A 600 L tank rests partly on a level bearer, 588 mm long and 40 wide, held at its two ends. This part props the bearer at mid-length from the base rail below.

- Rail's top to bearer's underside: 157 mm. Both faces are level.
- The rail is 80 mm wide; its outer face is flush with the bearer's.
- Load: half the full tank at a 3 g bump, 8.8 kN straight down.
- Nothing may project beyond the rail's outer face.
- Wet, outdoors, with spray chemicals.
- One for each machine, 150 a year.

This is a short strut in plain compression. I saw it square from 40 × 40 × 2 box in S355, 157 mm long, and weld it at both ends. Its wall has 294 mm² of section, so 8.8 kN gives 30 MPa. At four times its own width in length, it won't buckle.

The load would allow less. The 40 mm side is chosen to match the bearer, so that the outer faces line up and each wall of the leg stands under steel. The welds close both ends against water. Propped here, the bearer spans 294 mm instead of 588.

The model, in CadQuery:

```python
"""Short leg."""

import cadquery as cq

BASE_Z = 75
RAIL = (80, 60, 3)
LEG = (40, 40, 2)
STUB = (40, 40, 3)
BASE_TOP = BASE_Z + RAIL[1]
TANK_BOTTOM = 322
FLOOR_FOOT = 130
FLOOR_RUN = 15
FLOOR_LAND = (280, 345)
BEARER_Z = TANK_BOTTOM + (FLOOR_LAND[0] - FLOOR_FOOT) / FLOOR_RUN
SHORT_LEG_L = BEARER_Z - STUB[1] - BASE_TOP

section = LEG
length = SHORT_LEG_L

w, h, wall = section
bore = (
    cq.Workplane("XY")
    .rect(w - 2 * wall, h - 2 * wall)
    .extrude(length)
    .edges("|Z")
    .fillet(wall)
)
tube = (
    cq.Workplane("XY")
    .rect(w, h)
    .extrude(length)
    .edges("|Z")
    .fillet(2 * wall)
    .cut(bore)
)

result = tube
```
